An orbital shaker's platform rides on three free-turning cranks, which carry it and keep it level. Design that crank. Heights are from the underside of the fixed plate.

- Throw: 1 mm, for a 2 mm orbit.
- Lower end: two bearings 8 x 16 x 5, from 0 to 10 mm.
- Upper end: one such bearing in the platform, from 24 to 29 mm.
- Inner rings are 10.6 mm across and must be clamped at both ends; shoulders may not touch outer rings, which begin at 11.0 mm.
- It passes 14 mm holes in the fixed plate (up to 12.7) and in the platform (from 22.65).
- Between 13.7 and 21.7 mm a rotating weight comes within 8.5 mm of the lower axis.
- Load: 22 N sideways and 33 N down at 1,400 rpm.
- The fitter must be able to stop it turning while fastening the ends.

6,000 a year are needed.

Steel bar, C45, is turned on two centres 1 mm apart, then blackened. The load is small: 22 N at 16.5 mm above the journal's shoulder gives about 7 MPa there. So the bearings set the diameters.

Both journals are 7.99 mm, so the inner rings slide on. Shoulders of 10.4 mm touch the inner rings only and pass the 14 mm holes. Between them a 13 mm body, 8.7 mm long, holds both offset shoulders, since 5.2 + 1 = 6.2 mm lies inside its 6.5 mm radius. It stays 2 mm clear of the rotating weight.

Each end has an M4 thread 8.5 mm deep, which leaves 2 mm of wall. The journals stop 0.5 mm short of the bearings' faces, so that a washer and screw clamp the rings and not the shaft. Two flats, 11 mm across, are milled on the body for a spanner.

CAD program (build123d, mm):

```python
"""Idler eccentric. A spanner holds it by its flats while the end screws are tightened. The fixed plate's underside is at z = 27."""

import math
from build123d import *

THROW = 1  # a 2 mm orbit
BORE = 8
BEARING_W = 5
SHOULDER_D = 10.4
JOURNAL_D = BORE - 0.01
CHASSIS_Z = 27
PLATFORM_Z = 56
BODY_D = 13
BODY_FOOT = 40
BODY_TOP = 48.7
BODY_AF = 11
END_GAP = 0.5
BODY_PLAY = 0.02
PIN_FOOT = PLATFORM_Z - BEARING_W
IDLER_LEVELS = (CHASSIS_Z + END_GAP, CHASSIS_Z + 2 * BEARING_W, PIN_FOOT, PLATFORM_Z - END_GAP)
M4_PITCH = 0.7
M4_HOLE = (M4_PITCH, 8.5, 10.5)
UP = (Align.CENTER, Align.CENTER, Align.MIN)


def tan(degrees):
    return math.tan(math.radians(degrees))


def turned(outline):
    """A round piece from its (radius, z) outline."""
    with BuildPart() as p:
        with BuildSketch(Plane.XZ):
            Polygon(*outline, align=None)
        revolve(axis=Axis.Z)
    return p.part


def tapped(d, pitch, thread, drilled):
    """The room of a blind hole that runs down from z = 0; with no pitch it is only drilled."""
    core = (d - pitch) / 2
    return turned([(0, 0), (d / 2, 0), (d / 2, -thread), (core, -thread), (core, -drilled), (0, -drilled - core * tan(31))])


def eccentric(foot, journal_top, pin_foot, top):
    r, shoulder, body = JOURNAL_D / 2, SHOULDER_D / 2, (BODY_D - BODY_PLAY) / 2
    with BuildPart() as p:
        add(turned([(0, foot), (r - 0.3, foot), (r, foot + 0.3), (r, journal_top), (shoulder, journal_top), (shoulder, BODY_FOOT),
                    (body, BODY_FOOT), (body, BODY_TOP), (0, BODY_TOP)]))
        with Locations((THROW, 0, 0)):
            add(turned([(0, BODY_TOP), (shoulder, BODY_TOP), (shoulder, pin_foot), (r, pin_foot), (r, top - 0.3), (r - 0.3, top), (0, top)]))
        with Locations(Pos(THROW, 0, top), Pos(0, 0, foot) * Rot(180, 0, 0)):
            add(tapped(4, *M4_HOLE), mode=Mode.SUBTRACT)
    return p.part


with BuildPart() as p:
    add(eccentric(*IDLER_LEVELS))
    Box(2 * BODY_D, BODY_AF, PLATFORM_Z, align=UP, mode=Mode.INTERSECT)

result = p.part
```
